Staff must find the small door to the mop roller at a glance. We mark it with an orange spot let into the white door, which is a separate piece because of its colour.

The door follows the robot's drum. It has a round rebate 37 mm across and 1.5 mm deep, with a 29 mm hole through its floor. A raised ring round the rebate stands 0.8 mm above the door's skin, and your piece should not stand higher than that. The middle of the hole is 32 mm above the floor and 74 mm behind the drum's upright axis, on the robot's right. At that height the drum's skin has a radius of 194.9 mm, and it narrows upward by 0.6°. At the middle of the hole the skin is 180 mm from the robot's middle plane, measured square to that plane; the rebate and the hole are cut in that same direction. Behind the hole, screw heads on the mop reach out to 166 mm from the same plane, and move up and down. The inside gets splashed. Hands and trolleys touch the outside. There is no load beyond a push with a finger. One per robot, 1,000 a year.

A dish reads as a mark from further off than a flat disc, because its floor lies in shadow. How deep it can be depends on the screw heads behind it. Its back stops 168 mm from the middle plane, 2 mm clear of them. With a 2 mm wall the floor lies at 170 mm, about 10 mm below the skin.

It is moulded in orange ABS, so a scratch shows no other colour. The core forms the dish, whose sides taper by 1°, and the corners of its floor are rounded inside and out to keep the wall even.

The flange is 36.2 mm across, which leaves 0.4 mm all round in the rebate. It follows the drum's curve and stands 0.5 mm proud, below the ring that protects it. The cup behind it is about 28 mm across where it meets the flange, narrows from there, and drops through the 29 mm hole. The flange gives a ledge about 3.5 mm wide for bonding, which also keeps splashes in.

CAD program (FreeCAD, mm):

```python
"""Mop button."""

import FreeCAD as App
import Part
from FreeCAD import Vector
from math import cos, pi, radians, sin, tan

DRUM_R = 195
SKIRT_Z = 22
DRUM_TOP = 325
DRUM_DRAFT = 0.6  # the drum narrows upward so that its core can draw
REBATE = 1.5
GAP = 0.4
OUTER_ROUND = 1.5
DOOR_BUTTON = (-90, -74, 32, 37, 37, 18)
LIP = 4
DISH_FLOOR = 170
CUP_WALL = 2


def oblong(w, h, r, at, y):
    """The outline of a rounded rectangle that stands at y."""
    u, z = at
    a, b = w / 2 - r, h / 2 - r
    corners = []
    for i, (cx, cz) in enumerate([(a, b), (-a, b), (-a, -b), (a, -b)]):
        angles = [(i + k / 2) * pi / 2 for k in range(3)]
        corners.append([Vector(u + cx + r * cos(t), y, z + cz + r * sin(t)) for t in angles])
    edges = []
    for i, corner in enumerate(corners):
        edges.append(Part.Arc(*corner).toShape())
        edges.append(Part.LineSegment(corner[2], corners[(i + 1) % 4][0]).toShape())
    return Part.Wire(edges)


def floored(shape, r, y):
    """A solid with the edges of its end face at y rounded."""
    edges = [e for e in shape.Edges
             if abs(e.BoundBox.YMin - y) < 0.01 and abs(e.BoundBox.YMax - y) < 0.01]
    return shape.makeFillet(r, edges)


def skin(z):
    return DRUM_R - (z - SKIRT_Z) * tan(radians(DRUM_DRAFT))


def drum(inset=0):
    """The solid drum, inset from its skin."""
    return Part.makeCone(skin(0) - inset, skin(DRUM_TOP) - inset, DRUM_TOP)


def port(opening, less=0, near=60, far=230, draft=0):
    """An opening's outline, less a margin, drawn out from near to far toward the side that it faces."""
    side, u, z, w, h, r = opening
    outline = oblong(w - 2 * less, h - 2 * less, r - less, (u, z), -near)
    if draft:
        less += abs(far - near) * tan(radians(draft))
        end = oblong(w - 2 * less, h - 2 * less, r - less, (u, z), -far)
        body = Part.makeLoft([outline, end], True, True)
    else:
        body = Part.Face(outline).extrude(Vector(0, near - far, 0))
    return body.rotated(Vector(0, 0, 0), Vector(0, 0, 1), side)


def facing(side, opening):
    return (side, *opening[1:])


def inlay(opening, proud=0.0):
    """The layer that fills an opening's rebate."""
    return port(opening, GAP).common(drum(-proud)).cut(drum(REBATE))


def pocket(opening, floor, inset):
    """A cup's body, inset from its back, with a rounded floor."""
    far = floor - CUP_WALL + inset
    body = port(facing(0, opening), LIP + 0.1 + inset, 200, far, 1)
    body = floored(body, OUTER_ROUND * CUP_WALL - inset, -far)
    return body.rotated(Vector(0, 0, 0), Vector(0, 0, 1), opening[0])


def cup(opening, floor):
    """A pocket with a flange that lies in the opening's rebate."""
    body = inlay(opening, 0.5)
    body = body.fuse(pocket(opening, floor, 0).common(drum(1))).removeSplitter()
    return body.cut(pocket(opening, floor, CUP_WALL)).removeSplitter()


def make_mop_button():
    """The orange dish that marks the door of the mop roller."""
    return cup(DOOR_BUTTON, DISH_FLOOR)


result = make_mop_button()
Part.show(result)
```
